The flooded nose of an underwater vehicle needs a skin over its upper port quarter, from the top seam to the side seam. Distances run aft from the rear edge of the nose cap, which is 318 mm across. A clamp band starts at 437 mm, where the hull is 324 mm across. Two round supports carry the skin: a plate of 310 mm with M5 threads at 25 mm, 20 and 70 degrees from the top, and a bulkhead of 315.4 mm with M5 threads at 424 mm, 48 and 76 degrees from the top.

A removable hatch, 189.5 mm wide and centred on the top, starts at 239 mm and runs aft. Water must drain in and out quickly, so the skin carries no depth pressure, only the flow at 2 m/s. Twelve are needed a year, without costly tooling.

With water on both sides this is a cover, not a pressure wall. ASA sheet formed over a simple mould, then trimmed and drilled, suits twelve a year and stands sun and salt water.

The skin is 4 mm thick. An M5 countersunk head sinks flush and still has about 1 mm of plastic under its cone. The inside clears both supports by 0.1 to 0.3 mm, so the four screws pull the shell down without bending it.

It is 435.5 mm long, with 0.5 mm free at the cap and 1 mm at the band. Both long edges stand 1.5 mm back from the seam lines. The hatch's corner is cut out with a gap of about 2 mm and a 6 mm corner radius. Along the lower edge a 315 mm long recess reaches 9 mm from the seam line; with the seam it forms the flood slot, so this shell needs no drain holes.

The model, in OpenSCAD:

```openscad
// Port shell. x is up, y to port, and z aft from the shell's front edge, 0.5 mm behind the cap.
//
// The stations (SHELL_Y, HATCH_Y, NOSE_PLATE_Y, SHELL_SCREW_Y and the slot's two ends) count from the tip of the nose, 75 mm ahead of the cap's rear edge.

$fn = 96;
eps = 0.1;

HULL_R = 162;
CAP_R = 159;
SHELL_T = 4;
SHELL_Y = 75.5;
SHELL_L = 435.5;
SEAM = 1.5;
SHELL_SLOT = [180, 495, 9];  // flood slot along the side seam
HATCH_Y = 312;
HATCH_W = 194;
SHELL_CORNER = 6;
NOSE_PLATE_Y = 90;
NOSE_PLATE_T = 20;
SHELL_SCREW_Y = 499;
SCREW_M = 5;
CLEAR = 5.5;
SUNK_HEAD = 2.24;

PLATE_SCREW_Y = NOSE_PLATE_Y + NOSE_PLATE_T / 2;
UPPER_SPOTS = [[20, PLATE_SCREW_Y], [70, PLATE_SCREW_Y], [48, SHELL_SCREW_Y], [76, SHELL_SCREW_Y]];

function nose_r(y) = CAP_R + (HULL_R - CAP_R) * (y - SHELL_Y) / SHELL_L;

module radial(clock, z, r = 0) {
    rotate([0, 0, clock]) translate([r, 0, z]) rotate([0, 90, 0]) children();
}

module rounded(size, r) {
    offset(r = r) offset(delta = -r) square(size);
}

// The room that a drill and countersink take out, with z out of the metal.
module sunk(m, d, depth) {
    sink = SUNK_HEAD * m;
    rotate_extrude()
        polygon([
            [0, 3],
            [sink / 2 + 3, 3],
            [d / 2, (d - sink) / 2],
            [d / 2, -depth],
            [0, -depth - 0.3 * d]
        ]);
}

module shell_screws(spots) {
    for (s = spots)
        radial(s[0], s[1] - SHELL_Y, nose_r(s[1]) - 0.1)
            sunk(SCREW_M, CLEAR, SHELL_T + 1);
}

module nose_skin() {
    rotate_extrude($fn = 360)
        polygon([
            [CAP_R, 0],
            [HULL_R, SHELL_L],
            [HULL_R - SHELL_T, SHELL_L],
            [CAP_R - SHELL_T, 0]
        ]);
}

module nose_quarter() {
    intersection() {
        nose_skin();
        translate([SEAM, SEAM, -eps]) cube([HULL_R, HULL_R, SHELL_L + 2 * eps]);
    }
}

module hatch_notch() {
    rotate([90, 0, 90])
        linear_extrude(HULL_R + eps)
            translate([-HATCH_W / 2, HATCH_Y - SHELL_Y])
                rounded([HATCH_W, SHELL_L + SHELL_Y - HATCH_Y + 2 * SHELL_CORNER], SHELL_CORNER);
}

module flood_slot() {
    start = SHELL_SLOT[0];
    end = SHELL_SLOT[1];
    wide = SHELL_SLOT[2];
    translate([0, HULL_R + eps, 0])
        rotate([90, 0, 0])
            linear_extrude(HULL_R + eps)
                translate([-wide, start - SHELL_Y])
                    rounded([2 * wide, end - start], SHELL_CORNER);
}

difference() {
    nose_quarter();
    hatch_notch();
    flood_slot();
    shell_screws(UPPER_SPOTS);
}
```
